Each trailing wheel of a rail cart turns between two upright plates. At their near ends those plates need a cross member that takes wheel load into the main beam. Design that member. Datum: the beam's outer side and the deck's underside.

- Beam web: 110 mm deep, with a flange at its foot that projects 10 mm.
- Wheel plates: 20 mm thick, centred 85.5 and 229.5 mm out, ends 86 mm deep. They are welded to one face.
- Side sill: 20 mm thick, 90 mm deep, centred 229.5 mm out. It is welded to the other face.
- Deck: welded along the top; its edge is 315 mm out.
- Each wheel plate pushes up with 10.7 kN in the standing overload test.
- The seam between deck and beam runs through.
- Two per cart, 60 a year.

Both wheel plates push up on what is in effect a cantilever: 10.7 kN × (85.5 + 229.5) mm = 3.4 kN m at the beam. The root can be 98 mm deep before it meets the flange's seam, and a 12 mm snipe at the top inner corner passes the deck's seam, which leaves 86 mm. At 20 mm thick the stress is 3.4 kN m / (20 × 86²/6) = 137 MPa without counting the deck, so S235 will do.

Unlike the moment, the depth may not taper off along the arm, because the outer wheel plate and the sill need a full face to weld to. It stays 98 mm deep to 250 mm out, about 10 mm past the sill's outer side, which is room for a fillet. Only the last 20 mm slopes up, to a 45 mm tip. The plate is laser-cut, and its free edges are broken before welding.

The model, in CadQuery:

```python
"""Wheel bearer."""

import cadquery as cq

FLANGE_H = 15  # of the wheels
RAIL = FLANGE_H  # level of the rail heads
DECK_TOP = RAIL + 200
UNDERSIDE = RAIL + 50
HEAVY = 20
EDGE_BREAK = 0.5  # ground at 45 degrees on the cut edges that a hand meets
DECK_UNDER = DECK_TOP - HEAVY
WEB_LOW = UNDERSIDE + HEAVY
WEB_H = DECK_UNDER - WEB_LOW
OUTRIGGER_TIP, SNIPE = 45, 12
BEARER_L = 270
BEARER_SNIPE = 20

root = WEB_H - SNIPE
bearer = (
    cq.Workplane("XY")
    .polyline([(0, -root), (BEARER_L - BEARER_SNIPE, -root), (BEARER_L, -OUTRIGGER_TIP), (BEARER_L, 0), (SNIPE, 0), (0, -SNIPE)])
    .close()
    .extrude(HEAVY)
    # all but those along the deck and at the snipe
    .faces("|Z")
    .edges()
    .filter(lambda edge: edge.Center().y < -SNIPE)
    .chamfer(EDGE_BREAK)
)

result = bearer
```
